A lift table's ram raises its lower arms by pushing on a 25 mm pin, which turns in two of these parts on a 54 mm cross tube between the arms. With the arms' length as the horizontal, the pin lies 40 mm behind and 58 mm above the tube's axis; it runs in lined bushes 28 mm in outside diameter and 20 mm long that need no grease, and the parts are centred 29 mm either side of the ram, whose rod end is 32 mm thick. Each part takes 23.5 kN at lift-off, nearly square to the line from tube to pin, with 1.5 times that as the test load, about ten lifts a day and 4,000 parts a year.

The lug is a short lever: the ram pushes at its tip and the tube holds its root. The tip stands sqrt(40² + 58²) = 70.5 mm from the tube's axis, so the root must be the stronger end.

I use 20 mm S355 plate, laser-cut. That thickness supports the bush over its full length, and the pin presses on the lining with 23,500 / (25 x 20) = 47 MPa. It also leaves 3 mm between each lug and the rod end.

The outline is drawn tight round two discs. At the tube the radius is 37 mm, a 10 mm rim all round for the welds that carry the twist. At the pin it is 25 mm, which leaves 11 mm round the bush. Just above the tube the lug is 66 mm wide, and the bending there is 23,500 x 43 / (20 x 66² / 6) = 70 MPa, or 105 MPa at the test load.

The tube passes right through the lug, so it can be welded on both faces. The two bush seats are reamed in line afterwards, because welding would pull them out of line. A hole laser-cut at the finished 28 mm would leave the reamer nothing to cut. So the laser cuts it at 26 mm, as the model shows it, which leaves 1 mm all round, and the welded pair is bored in line before it is reamed to 28 mm.

The model, in FreeCAD:

```python
"""Ram lug. x runs forward along the arms and y up, from the arms' centre pivot, which lies 255 behind and 10 below
the tube's axis; z = 0 is the middle of the plate."""

import math
import FreeCAD as App
import Part
from FreeCAD import Vector

LARGE_BUSH = 28
LARGE_BUSH_L = 20
BORING = 2  # left on the seat's diameter, to bore and ream the welded pair in line
RAM_TUBE_AT = (255, 10)
RAM_TUBE_D = 54
RAM_PIN_AT = (215, 68)
RAM_LUG_R = 25
RAM_LUG_RIM = 10


def belt(*discs):
    """The outline stretched round discs (x, y, radius), taken anticlockwise; radius 0 is a corner."""
    spans = []
    for (x, y, r), (u, v, s) in zip(discs, discs[1:] + discs[:1]):
        run = Vector(u - x, v - y, 0)
        angle = math.atan2(run.y, run.x) - math.acos((r - s) / run.Length)
        out = Vector(math.cos(angle), math.sin(angle), 0)
        spans.append((Vector(x, y, 0) + out * r, Vector(u, v, 0) + out * s, Vector(u, v, 0), s, angle))
    edges = []
    for (start, end, centre, radius, angle), following in zip(spans, spans[1:] + spans[:1]):
        edges.append(Part.LineSegment(start, end).toShape())
        if radius:
            onward, next_angle = following[0], following[4]
            middle = angle + (next_angle - angle) % (2 * math.pi) / 2
            through = centre + Vector(math.cos(middle), math.sin(middle), 0) * radius
            edges.append(Part.Arc(end, through, onward).toShape())
    return Part.Face(Part.Wire(edges))


shape = belt((*RAM_TUBE_AT, RAM_TUBE_D / 2 + RAM_LUG_RIM), (*RAM_PIN_AT, RAM_LUG_R))
thickness = LARGE_BUSH_L
holes = [(*RAM_TUBE_AT, RAM_TUBE_D), (*RAM_PIN_AT, LARGE_BUSH - BORING)]

shape.translate(Vector(0, 0, -thickness / 2))
piece = shape.extrude(Vector(0, 0, thickness))
for x, y, d in holes:
    piece = piece.cut(Part.makeCylinder(d / 2, thickness + 2, Vector(x, y, -thickness / 2 - 1)))

result = piece
Part.show(result)
```
